- Two caps close the front and rear of a robot's box body, 135 mm wide and 45 mm high.
- Datum: the body's centre, x towards the cap, z up.
- The side walls end upright at x 97.2 up to z ±10.25, then slope at 45° to x 90.25, z ±17.2. Their flanges' outer faces are at z ±21, with M3 threads at x 80, y ±60, top and bottom.
- Lid and floor plate end at x 72; their outer faces are at z ±22.5.
- The rear cap takes a snap-in switch (cut-out 13.5 x 8.5, rim 15 x 10.5, panels 0.8 to 2 mm) and a charge socket (M8 thread, 10 mm flange). The front cap takes a USB socket with the switch's cut-out and rim, and lets an aerial out. A finger must reach all of them.
- Air should pass through.
- 4,000 a year, for dry rooms.

One cap serves both ends, so there is one blank and one bending set-up. It is aluminium 5052-H32, 1.5 mm thick, laser cut, folded, drilled and anodised.

Four 45° bends with 1.5 mm inside radius follow the walls' ends, 0.3 mm clear of them along the flats and 0.2 mm at the walls' corners. The upright face lies at x 99. The top and bottom strips start at x 72.3, leave a 0.3 mm seam, and lie flush with lid and floor plate. Each has two 3.4 mm screw holes.

The lower slope holds the connectors, where a finger reaches them from outside. Between its bends it has about 13.8 mm of flat, enough for the 10.5 mm rim. The 13.5 x 8.5 cut-out takes the switch or the USB socket. The 8.2 mm hole beside it takes the charge socket, or at the front the aerial. The lower row of 3.5 mm holes gives way to them in the middle. The other holes let air through.

The part in CadQuery (millimetres):

```python
"""End cap. About the body's middle. The lower strip repeats the upper one; the lower chamfer has the connectors' openings in place of its three middle holes"""

from math import cos, radians, sin, tan
import cadquery as cq

SHEET, BEND_R = 1.5, 1.5
BODY_W, BODY_H = 135, 45
DECK_L, CHAMFER = 175, 11.5
LID_L = 144
SEAM = 0.3
M3_CLEAR = 3.4
CAP_SCREW_X = 80
SCREW_Y = 60
CAP_HOLE, CAP_TOP_PITCH, CAP_CHAMFER_PITCH = 3.5, 18, 15
CAP_EYE, CAP_EYE_Y = 12, 24
CLUSTER_Y, CLUSTER_EYE, CLUSTER_HOLE, CLUSTER_R = 45.5, 7, 3, 7
SWITCH_Y = 7.5
SWITCH_CUT = (13.5, 8.5)
JACK_Y = -8
JACK_HOLE = 8.2
SIDES = (1, -1)


def polar(r, angle):
    return r * cos(radians(angle)), r * sin(radians(angle))


def lean(height, angle):
    return height * tan(radians(angle))


def cap_face_holes():
    """Holes of the cap's upright face: y, z, diameter."""
    eyes = [(s * y, 0, d) for s in SIDES for y, d in ((CAP_EYE_Y, CAP_EYE), (CLUSTER_Y, CLUSTER_EYE))]
    return eyes + [(s * CLUSTER_Y + u, v, CLUSTER_HOLE) for s in SIDES for u, v in (polar(CLUSTER_R, a) for a in range(0, 360, 90))]


def cap_chamfer(up):
    """The outer face of a cap's upper (1) or lower (-1) chamfer; x runs across the body."""
    return cq.Plane(origin=(DECK_L / 2 + CHAMFER / 2, 0, up * (BODY_H - CHAMFER) / 2), xDir=(0, up, 0), normal=(1, 0, up))


def chamfer_holes(up):
    """The row of nine holes; below, the middle three give way to the switch and the sockets."""
    return [CAP_CHAMFER_PITCH * k for k in range(-4, 5) if up > 0 or abs(k) > 1]


x0, x1, x2, z = LID_L / 2 + SEAM, DECK_L / 2, DECK_L / 2 + CHAMFER, BODY_H / 2
k = lean(SHEET, 22.5)
outer = [(x1, z), (x2, z - CHAMFER), (x2, CHAMFER - z), (x1, -z)]
inner = [(x1 - k, SHEET - z), (x2 - SHEET, CHAMFER - z + k), (x2 - SHEET, z - CHAMFER - k), (x1 - k, z - SHEET)]
cap = (
    cq.Workplane("XZ")
    .polyline([(x0, z), *outer, (x0, -z), (x0, SHEET - z), *inner, (x0, z - SHEET)])
    .close()
    .extrude(BODY_W / 2, both=True)
)
for corners, r in ((outer, BEND_R + SHEET), (inner, BEND_R)):
    bends = [cap.edges("|Y").edges(cq.selectors.NearestToPointSelector((u, 0, v))).val() for u, v in corners]
    cap = cap.newObject(bends).fillet(r)

strip = cq.Workplane("XY", origin=(CAP_SCREW_X, 0, 0))
cap = cap.cut(strip.rarray(1, 2 * SCREW_Y, 1, 2).circle(M3_CLEAR / 2).extrude(BODY_H, both=True))
cap = cap.cut(
    cq.Workplane("XY", origin=(CAP_SCREW_X, 0, 0))
    .rarray(1, CAP_TOP_PITCH, 1, 5)
    .circle(CAP_HOLE / 2)
    .extrude(BODY_H, both=True)
)

for up in SIDES:
    cap = cap.cut(
        cq.Workplane(cap_chamfer(up))
        .pushPoints([(u, 0) for u in chamfer_holes(up)])
        .circle(CAP_HOLE / 2)
        .extrude(-2 * SHEET)
    )
cap = cap.cut(
    cq.Workplane(cap_chamfer(-1))
    .moveTo(SWITCH_Y, 0)
    .rect(*SWITCH_CUT)
    .moveTo(JACK_Y, 0)
    .circle(JACK_HOLE / 2)
    .extrude(-2 * SHEET)
)

face_holes = cq.Workplane("YZ", origin=(x2, 0, 0))
for y, v, d in cap_face_holes():
    face_holes = face_holes.moveTo(y, v).circle(d / 2)
cap = cap.cut(face_holes.extrude(-2 * SHEET))

result = cap
```
